Design the weather cover for a cargo drone's tail electronics; 50 a year.

Datum: aircraft centre at the frame's underside; y toward the tail, z up.

- The deck's top is at z 66 and ends at y 484, where the frame's end face drops to a belly plate at z 0. Foam tape, 3 mm thick, runs along deck and end face and seals at 2 mm.
- Belly plate: M4 clearance holes at x ±170, y 505 and x ±92, y 582.
- Deck: M4 threads at x ±116, y 449, reached from above.
- An arm leaves through the rear wall. A foam boot round it fills an opening 90 mm wide and 88 high from z 0, with 12 mm upper corners.
- A satellite antenna, 56 mm across, stands at x 0, y 552, with its top at z 90. It must see the sky.

Batteries lift out ahead of y 438. Stay within x ±210, y 680 and z 150. Expect rain and rotor wash.

The antenna rules out metal and carbon, and 50 covers a year don't pay for a large mould. Printed PA12 passes the signal and allows closed wells and bosses in one piece.

The shell is 2.5 mm thick, 364 mm wide, and runs from y 440 to 598. Flat facets meet in 9 mm rounds. Its roof slopes down from z 119 toward the rear and clears the antenna by about 10 mm. The underside is stepped to stand 2 mm off the deck and the end face, where the tape seals.

Four 14 mm bosses take M4 inserts from below. They can't press the front rim onto its tape, so two more screws do that from above. Each stands in a 12 mm wide well that opens toward the batteries. The well's floor is at z 76, and its 8.2 mm hole takes a 10 mm metal sleeve, which lands on the deck: the screw can then be tight without crushing the foam beyond a third. The sleeve is 8 mm across and must be glued into the cover: an M4 button head, 7.6 mm across, bears on the sleeve alone and would pass through the hole.

The rear wall has the notch for the boot. The front wall has a tapered recess, 210 mm wide at its mouth and 40 deep.

The model, in build123d:

```python
"""Tail cover."""

from build123d import *

FRAME_H = 64
GLUE = 0.2
INSERT = {4: (5, 8)}
BEAM_OUT = 218
POCKET_R = 5.5
MEMBER_Y = 484
DECK_T = 2
DECK_TOP = FRAME_H + DECK_T
COVER_T, COVER_R, ARM_NOTCH, NOTCH_R = 2.5, 9, (90, 88), 12
SEAL_GAP = 2
TAIL_BACK = 440
TAIL = [((182, 0, 0), (1, 0, 0)), ((182, 505, 0), (50, 32, 0)), ((150, 555, 0), (40, 62, 0)), ((0, 598, 0), (0, 1, 0)),
        ((0, 0, 119), (0, 0, 1)), ((0, 515, 119), (0, 22, 83))]
TAIL_RECESS = (105, 52, 480)  # half widths at its mouth and its end, and how far it reaches
TAIL_BOSSES = [(170, 505), (92, 582)]
BOSS_D = 14
BOSS_H = 14
WELL_X, WELL_IN, WELL_W, RIM_SLEEVE = 116, 9, 12, (8, 10)  # two screws draw the front rim onto its seal, from wells that open toward the batteries
DOWN = (Align.CENTER, Align.CENTER, Align.MAX)
CUT = Mode.SUBTRACT
BOTH = (1, -1)
FLIP = Rot(180, 0, 0)
Y = Vector(0, 1, 0)
Z = Vector(0, 0, 1)


def mirrored(points):
    return [(s * x, *rest) for x, *rest in points for s in BOTH]


def raised(points, z):
    return [Pos(x, y, z) for x, y in points]


def under(points, z):
    return [Pos(x, y, z) * FLIP for x, y in points]


def outline(points, plane=Plane.XY, radius=0):
    with BuildSketch(plane) as sketch:
        with BuildLine():
            Polyline(*points, close=True)
        make_face()
        if radius:
            fillet(sketch.vertices(), radius)
    return sketch.sketch


def window(u0, u1, v0, v1, plane=Plane.XY, radius=POCKET_R):
    return outline([(u0, v0), (u1, v0), (u1, v1), (u0, v1)], plane, radius)


def both_sides(points):
    """A half outline, and its mirror image across the second axis."""
    return points + [(-u, v) for u, v in reversed(points)]


def drill(d, depth, places):
    with Locations(*places):
        Cylinder(d / 2, depth, align=DOWN, mode=CUT)


def faceted(facets, back, inset):
    """A convex body behind the facets and their mirror images, with round creases, lying inset under them."""
    with BuildPart() as body:
        with Locations((0, back - 30, -30)):
            Box(500, 400, 300, align=(Align.CENTER, Align.MIN, Align.MIN))
        for point, way in facets:
            for s in BOTH if way[0] else (1,):
                normal = Vector(s * way[0], *way[1:]).normalized()
                split(bisect_by=Plane(Vector(s * point[0], *point[1:]) - normal * COVER_R, z_dir=normal), keep=Keep.BOTTOM)
        offset(amount=COVER_R - inset, kind=Kind.ARC)
        split(bisect_by=Plane((0, back + inset, 0), z_dir=Y), keep=Keep.TOP)
    return body.part


def wells(back, wall, z):
    with BuildSketch(Plane.XY.offset(z)) as sketch:
        with Locations(*mirrored([(WELL_X, back)])):
            SlotCenterToCenter(2 * WELL_IN, WELL_W + 2 * wall, rotation=90)
    return sketch.sketch


bodies = [TAIL]
back = TAIL_BACK
bosses = TAIL_BOSSES
recess = TAIL_RECESS

floor = DECK_TOP + RIM_SLEEVE[1]
with BuildPart() as room:
    for facets in bodies:
        add(faceted(facets, back, COVER_T))
    with Locations(*mirrored(bosses)):
        Cylinder(BOSS_D / 2, 2 * BOSS_H, mode=CUT)
        Box(BOSS_D / 2, 60, 2 * BOSS_H, align=(Align.CENTER, Align.MIN, Align.CENTER), mode=CUT)
    extrude(wells(back, COVER_T, 0), 200, dir=Z, mode=CUT)
    if recess:
        extrude(outline(both_sides([(recess[0] + 1.5 * COVER_T, back), (recess[1] + COVER_T / 2, recess[2] + COVER_T)])), 200, dir=Z, mode=CUT)
with BuildPart() as shell:
    for facets in bodies:
        add(faceted(facets, back, 0))
    add(room.part, mode=CUT)
    split(bisect_by=Plane.XY, keep=Keep.TOP)
    if recess:
        extrude(outline(both_sides([(recess[0], back), (recess[1], recess[2])])), 200, dir=Z, mode=CUT)
    extrude(window(0, MEMBER_Y + SEAL_GAP, -20, DECK_TOP + SEAL_GAP, Plane.YZ, SEAL_GAP), BEAM_OUT, both=True, mode=CUT)
    extrude(window(-ARM_NOTCH[0] / 2, ARM_NOTCH[0] / 2, -20, ARM_NOTCH[1], Plane.XZ.offset(-560), NOTCH_R), 100, dir=Y, mode=CUT)
    drill(INSERT[4][0], INSERT[4][1] + 2, under(mirrored(bosses), 0))
    extrude(wells(back, 0, floor), 200, dir=Z, mode=CUT)
    drill(RIM_SLEEVE[0] + GLUE, RIM_SLEEVE[1], raised(mirrored([(WELL_X, back + WELL_IN)]), floor))

result = shell.part
```
